A water cannon turns on this fixed hollow core, which also brings it 80 L/s at up to 1.2 MPa and plugs into a pedestal. Measured from the pedestal's top face, its socket is 90 mm wide to 23 mm down and 80 mm wide from 24.5 to 40 mm down, with six radial M12 threads 10 mm down; above the face come a wiper of 100 mm at 2 to 6 mm, two bearings of 90 mm bore at 6 to 19 and 31 to 44 mm with a spacer between, a gear of 88 mm bore with an 8 mm key at 44 to 72 mm, an M85x2 nut 10 mm high, and the cannon's 80 mm sealing bore from 89 to 104 mm. It bears 6 kN of lift, 600 N m of recoil and 200 N m of twist; 100 a year.

All but the key seat and six radial holes is round and on one axis, so the core is turned from 304, which needs no coating in water. The key seat is milled afterwards.

A 104 mm collar rests on the pedestal. Above it each seat is smaller than the one below, 100, 90, 88 and 85 mm, so wiper, bearings, gear and nut all go on from the top. The 90 mm seat ends at 43.5 mm, half a millimetre short, so that the nut clamps gear and bearings as one stack.

Each end has an O-ring groove in an 80 mm land. The 68 mm bore flares at the inlet and leaves at least 3 mm of wall under these grooves.

Recoil puts only 600,000 / 48,250 = 12 MPa in the section under the bearings. The hold-down decides more: six blind holes, 8.6 mm wide and 6 mm deep, take dog-point screws. They are drilled through the pedestal's own threads, so all six dogs fit.

The model, in CadQuery:

```python
"""Pan spigot."""

import cadquery as cq


def steps(z, *lands):
    """Corners of a stepped shaft or bore that begins at z; each land is (diameter, where it ends)."""
    corners = []
    for d, end in lands:
        corners += [(d, z), (d, end)]
        z = end
    return corners


DOG_ANGLES = range(0, 360, 60)
DOG_Z = -10
DOG = (8.5, 6)
PAN = 14
PAN_SEAL = 96
SPIGOT_SEAL, SPIGOT_BORE = -32, 68
OUTSIDE = steps(-39, (79.92, SPIGOT_SEAL - 2), (75.2, SPIGOT_SEAL + 2), (79.92, -22), (89.9, 0), (104, 1.5), (100, 6), (90, 43.5), (87.9, 68), (82, 71.5), (85, 83),
                (79.7, PAN_SEAL - 2), (75.2, PAN_SEAL + 2), (79.7, 103))
INSIDE = [(76, -39), (70, -36), *steps(-31, (SPIGOT_BORE, 103))]
EDGE = 0.5
BROKEN_EDGES = [(89.9, -22), (100, 6), (87.9, 68), (85, 83), (79.7, 103), (SPIGOT_BORE, 103)]  # (diameter, z)
PAN_KEY = (8, 7, 20)
PAN_KEY_FLOOR = 40
PAN_KEY_AT = 56


def is_broken(edge):
    """Whether a round edge of the turned piece is one of the square edges to break."""
    return edge.geomType() == "CIRCLE" and any(
        abs(2 * edge.radius() - d) < 0.01 and abs(edge.Center().z - z) < 0.01 for d, z in BROKEN_EDGES
    )


# up the outside and down the inside
spigot = (
    cq.Workplane("XZ")
    .polyline([(d / 2, z) for d, z in OUTSIDE + INSIDE[::-1]])
    .close()
    .revolve(360, (0, 0, 0), (0, 1, 0))
    .edges()
    .filter(is_broken)
    .chamfer(EDGE)
)

# The round-ended seat of a parallel key
key_seat = (
    cq.Workplane("YZ", origin=(PAN_KEY_FLOOR, 0, PAN_KEY_AT))
    .slot2D(PAN_KEY[2], PAN_KEY[0], 90)
    .extrude(PAN_KEY[1])
)
spigot = spigot.cut(key_seat)

# drilled in its own pedestal, through a bush in each M12 hole
dog_hole = (
    cq.Workplane("YZ", origin=(44.95 - DOG[1], 0, DOG_Z))
    .circle((DOG[0] + 0.1) / 2)
    .extrude(DOG[1] + 0.5)
)
for a in DOG_ANGLES:
    spigot = spigot.cut(dog_hole.rotate((0, 0, 0), (0, 0, 1), a - PAN))

result = spigot
```
